A gripper's air cylinder needs its rear end closed, and air let in there. Measure from the tube's rear end face.

- Inward: the tube has a 17.2 mm mouth 4 mm deep, then an M17 x 0.75 thread to 10 mm. A 15.5 x 1 O-ring seals in the mouth.
- The piston's flat back, 15.7 mm across, rests at 9 mm. A 12 N spring and up to 10 N of seal drag hold it there, and it must start at 2.5 bar.
- Outward: a male M17 x 1 thread, 8 mm long with its undercut, at the far end for extension tubes, and an M5 port on the axis for a fitting with a 4 mm thread and an 8 mm washer.
- Clamps of 20 mm bore slide on over it.
- A 17 mm spanner tightens it.
- Air reaches 8 bar. An unloaded piston should be held to about 750 mm/s at 6 bar.
- 1,500 a year.

Everything here is round and on one axis, so it is turned from 6061 bar in two set-ups, with two flats milled 17 mm apart for the spanner. The body is 18.5 mm across and passes through the clamps.

The inner spigot has a plain 17.16 mm land that centres it in the tube's mouth. Behind it, one 15.6 mm groove is both thread relief and O-ring gland, which leaves 0.8 mm for the 1 mm cord.

Air comes through a 4.2 mm drilling, tapped M5 for 6 mm, and then a 0.7 mm hole about 2 mm long. That hole is the speed limit; its size is an estimate to be tested. Against a flat face, a resting piston would feel the air only over that tiny hole. A recess 12 mm across and 1 mm deep gives it 113 mm², so 2.5 bar starts it with 28 N against 22 N at most.

The part in CadQuery (millimetres):

```python
"""Rear cap."""

from math import radians, tan
import cadquery as cq

EDGE = 0.3  # broken edges and lead-ins
END_THREAD = 17
MOUTH_D = 17.2
SPIGOT_L = 9
REGISTER_D, REGISTER_L = MOUTH_D - 0.04, 2  # a plain land that fits the tube's mouth
GLAND_D, GLAND_W = 15.6, 1.5  # thread relief and O-ring groove in one
GLAND_END = REGISTER_L + GLAND_W
THREAD_CHAMFER = 0.6
CAP_D, CAP_L = 18.5, 5.5
CAP_FLATS, CAP_FLATS_L = 17, 4.5  # for a 17 mm spanner
MOUNT_THREAD, MOUNT_PITCH, MOUNT_L = 17, 1, 8  # M17 x 1 x 8, for size 20 extension tubes
MOUNT_DEPTH, MOUNT_ROOT, THREAD_ANGLE = 0.6, 0.2, 60  # the groove of class 6g
UNDERCUT_D, UNDERCUT_W = 15.5, 1.5
CAP_END = -CAP_L - MOUNT_L
PORT_THREAD = 5
PORT_THREAD_L = 6
PORT_CORE, PORT_DEPTH = 4.2, 18.5
THROTTLE_D = 0.7
RECESS_D, RECESS_DEPTH = 12, 1  # lets the air behind the resting piston
DRILL_POINT = 140


def point_length(diameter):
    """Length of a drill's point."""
    return diameter / 2 / tan(radians(DRILL_POINT / 2))


def spigot_corners(shoulder, way):
    """Half section of a threaded spigot, from its shoulder to its end; way is +1 or -1 along x."""
    r, register, gland = END_THREAD / 2, REGISTER_D / 2, GLAND_D / 2
    steps = [(0, register), (REGISTER_L, register), (REGISTER_L, gland), (GLAND_END, gland), (GLAND_END, r - EDGE), (GLAND_END + EDGE, r),
             (SPIGOT_L - THREAD_CHAMFER, r), (SPIGOT_L, r - THREAD_CHAMFER)]
    return [(shoulder + way * x, y) for x, y in steps]


def tapped_hole(thread_d, thread_depth, core_d, core_depth):
    """What a drill and a tap take out, from the origin downward."""
    return (
        cq.Workplane("XZ")
        .polyline([(0, 0), (thread_d / 2, 0), (thread_d / 2, -thread_depth), (core_d / 2, -thread_depth),
                   (core_d / 2, -core_depth), (0, -core_depth - point_length(core_d))])
        .close()
        .revolve(360, (0, 0, 0), (0, 1, 0))
    )


r, mount, undercut = CAP_D / 2, MOUNT_THREAD / 2, UNDERCUT_D / 2
thread_end = -CAP_L - UNDERCUT_W
port = tapped_hole(PORT_THREAD, PORT_THREAD_L, PORT_CORE, PORT_DEPTH)
root, height = MOUNT_ROOT / 2, 1.1 * MOUNT_DEPTH
flank = height * tan(radians(THREAD_ANGLE / 2))

helix = cq.Wire.makeHelix(MOUNT_PITCH, MOUNT_PITCH, mount, dir=cq.Vector(1, 0, 0))
groove = (
    cq.Workplane("XZ", origin=(0, 0, mount))
    .polyline([(-root, -MOUNT_DEPTH), (root, -MOUNT_DEPTH),
               (root + flank, height - MOUNT_DEPTH), (-root - flank, height - MOUNT_DEPTH)])
    .close()
    .sweep(helix, isFrenet=True)
)
grooves = (
    cq.Workplane("XY")
    .pushPoints([(CAP_END + turn * MOUNT_PITCH, 0) for turn in range(-1, MOUNT_L - 1)])
    .eachpoint(lambda loc: groove.val().moved(loc))
)

cap = (
    cq.Workplane("XY")
    .polyline([(CAP_END, 0), (CAP_END, mount - THREAD_CHAMFER), (CAP_END + THREAD_CHAMFER, mount),
               (thread_end - THREAD_CHAMFER, mount), (thread_end, mount - THREAD_CHAMFER), (thread_end, undercut),
               (-CAP_L, undercut), (-CAP_L, r - EDGE), (-CAP_L + EDGE, r), (0, r),
               *spigot_corners(0, 1), (SPIGOT_L, 0)])
    .close()
    .revolve(360, (0, 0, 0), (1, 0, 0))
    .cut(grooves)
)

# Spanner flats
cap = cap.cut(
    cq.Workplane("XY")
    .pushPoints([(-CAP_L, 0, side * (CAP_FLATS + CAP_D) / 2) for side in (1, -1)])
    .box(CAP_FLATS_L, CAP_D, CAP_D, centered=(False, True, True))
)

# Air way: port, throttle and recess
lead_in = cq.Solid.makeCone(PORT_THREAD / 2 + EDGE, 0, PORT_THREAD / 2 + EDGE,
                            pnt=cq.Vector(CAP_END, 0, 0), dir=cq.Vector(1, 0, 0))
cap = (
    cap.cut(port.rotate((0, 0, 0), (0, 1, 0), -90).translate((CAP_END, 0, 0)))
    .cut(cq.Workplane(obj=lead_in))
    .copyWorkplane(cq.Workplane("YZ", origin=(SPIGOT_L, 0, 0)))
    .cboreHole(THROTTLE_D, RECESS_D, RECESS_DEPTH)
)

result = cap
```
